A hollow brass plunger, 18.8 mm in diameter, carries air at up to 13.8 bar and needs its tail end closed. The end is tapped M16 × 1.5, 12.5 mm deep, and tapers to 17.6 mm at its face because it is pushed through O-rings at assembly. A return spring's seat, bored 19 mm, bears on the closure with up to 221 N, and its contact face must stand 1.5 mm beyond the plunger's end. Once fitted, the closure stays in for good. The yearly need is 5,000.

Pressure tries to push the plug out with 1.38 × π/4 × 16² = 277 N, while the spring pushes it in, so both loads are small for an M16 thread. I turn it from the same brass as the plunger and seal it with thread locker, which saves a ring and its groove.

The head is 17.5 mm across, just inside the 17.6 mm end of the taper, so it can't catch an O-ring. It is 1.5 mm thick to put the contact face where the spring seat wants it. A 3 mm relief, 13.7 mm in diameter, lets the thread run out and the head sit flat. The body is 10 mm long, inside the 12.5 mm of tapping.

The screwdriver slot is 2 mm wide and 2 mm deep, which is deeper than the head. I therefore stop it at 11.7 mm long, so that it ends in the solid neck.

CAD program (build123d, mm):

```python
"""Tail plug."""

from build123d import *

PLUG_D = 16
PLUG_L = 10
NECK_D = 13.7
NECK_W = 3
PLUG_HEAD = 17.5
PLUG_T = 1.5
PLUG_SLOT = 2


def turned(profile):
    """A solid of revolution about z from (radius, z) points."""
    with BuildPart() as part:
        with BuildSketch(Plane.XZ):
            Polygon(*profile, align=None)
        revolve(axis=Axis.Z)
    return part.part


def plug():
    """Head and thread that close a chamber of the plunger."""
    r, neck, head = PLUG_D / 2, NECK_D / 2, PLUG_HEAD / 2
    return turned([(0, -PLUG_L), (neck, -PLUG_L), (r, r - neck - PLUG_L), (r, -NECK_W), (neck, -NECK_W), (neck, 0), (head, 0), (head, PLUG_T), (0, PLUG_T)])


with BuildPart() as tail:
    add(plug())
    with BuildSketch(Plane.XY.offset(PLUG_T)):
        SlotOverall(NECK_D - PLUG_SLOT, PLUG_SLOT)
    extrude(amount=-PLUG_SLOT, mode=Mode.SUBTRACT)

result = tail.part
```
